Two breakers stand side by side on a mounting pan, and a sliding bar in front of them lets only one be switched on. Someone may force the blocked handle. The part wanted here carries the sliding bar's guides and cover, and takes that force to the pan.

Datum: the pan's face, midway between the breakers and at their mid-height.

- Gap between the breakers: 43 mm. Their highest fixed surface is 104 mm in front of the pan, and the sliding bar must pass over it.
- Pan: four M5 threads, 20 mm apart across and 136 mm apart in height, centred on the datum.
- Guides and cover: four M5 fixings, 23 mm across by 43 mm high, centred 10 mm above the datum and fitted from the front.
- A removable front panel has a window 105 mm high, centred on the datum. Its back is 94 mm in front of the pan. The part stands through this window and must leave no gap for a finger above or below.
- Force: 150 N up the board, 76.5 mm to one side.
- Earthed through the pan; visible in use.
- Quantity: 400 a year.

The force acts about 105 mm in front of the pan, so this part is a bridge with two legs, not a single post. It is laser cut from 4 mm S235, folded and powder coated. Serrated washers under the foot screws earth it through the coat.

At 39 mm wide it leaves 2 mm to each breaker. Its front face is 105 mm from the pan, 1 mm above the breakers' highest surface. The legs are 102 mm apart over their outer faces, which leaves 1.5 mm to the window above and below.

With the feet taken as hinged, each leg sees 75 N x 105 mm = 7.9 N m on 39 x 4² / 6 = 104 mm³, or 76 MPa. The sideways offset adds about 12 MPa across the legs' width. Sheet of 2 mm would reach 304 MPa from the first load alone, above the steel's 235 MPa yield.

The feet turn outward, so a screwdriver reaches all four screws past the bridge. Four 5 mm holes in the top take pressed-in M5 studs, and cover and guides go on from the front.

The model, in FreeCAD:

```python
"""Interlock bracket. A bridge from the pan up between the mains, which takes the push of a blocked handle; the origin is on the pan."""

import FreeCAD as App
import Part
from FreeCAD import Vector

SHEET = 1.5
CLEAR = {4: 4.5, 5: 5.5, 6: 6.6, 8: 9, 10: 11}  # clearance holes by thread
DEPTH = 125
BACK_Y = DEPTH - SHEET
SPACER_LENGTH = 10
STUD_FLANGE = 1.5
PAN_Y = BACK_Y - STUD_FLANGE - SPACER_LENGTH - SHEET
MAIN_Z = 717
MAIN_FACE = 102
BRIDGE_WIDTH, BRIDGE_Y = 39, 5.5
BRIDGE_THICK, BRIDGE_FOOT, BRIDGE_SCREWS = 4, 26, (20, 136)
SLIDER_Z = 727
COVER_STUDS = (23, 43)
SIDES = (-1, 1)


def mirrored(points):
    """The right half of an outline, completed by its left half."""
    return [(-x, y) for x, y in reversed(points)] + points


def rounded(shape, corners, radius):
    """The shape with its edges along X through these (y, z) corners filleted."""
    spots = [Vector(0, y, z) for y, z in corners]
    edges = [e for e in shape.Edges if any((e.CenterOfMass - p).Length < 0.001 for p in spots)]
    return shape.makeFillet(radius, edges)


def drills(radius, spacing, y, z):
    """Four cylinders through the strip, in a grid centred on x = 0 and this y, from z up."""
    dx, dy = spacing[0] / 2, spacing[1] / 2
    return [
        Part.makeCylinder(radius, BRIDGE_THICK, Vector(i * dx, y + j * dy, z))
        for i in SIDES
        for j in SIDES
    ]


mid = BRIDGE_THICK / 2
top, leg = PAN_Y - BRIDGE_Y, MAIN_FACE / 2 - mid
end = MAIN_FACE / 2 + BRIDGE_FOOT

# the two faces of the folded strip, as (y, z)
under = mirrored([(leg - mid, top - BRIDGE_THICK), (leg - mid, 0), (end, 0)])
over = mirrored([(leg + mid, top), (leg + mid, BRIDGE_THICK), (end, BRIDGE_THICK)])
outline = [Vector(-BRIDGE_WIDTH / 2, y, z) for y, z in under + over[::-1]]
hat = Part.Face(Part.makePolygon(outline + outline[:1]))
bracket = hat.extrude(Vector(BRIDGE_WIDTH, 0, 0))

# inside and outside of the bends
bend = 1.5 * BRIDGE_THICK
bracket = rounded(bracket, [over[1], under[2], under[3], over[4]], bend - mid)
bracket = rounded(bracket, [under[1], over[2], over[3], under[4]], bend + mid)

holes = drills(CLEAR[5] / 2, BRIDGE_SCREWS, 0, 0)
holes += drills(2.5, COVER_STUDS, SLIDER_Z - MAIN_Z, top - BRIDGE_THICK)
bracket = bracket.cut(holes)

result = bracket
Part.show(result)
```
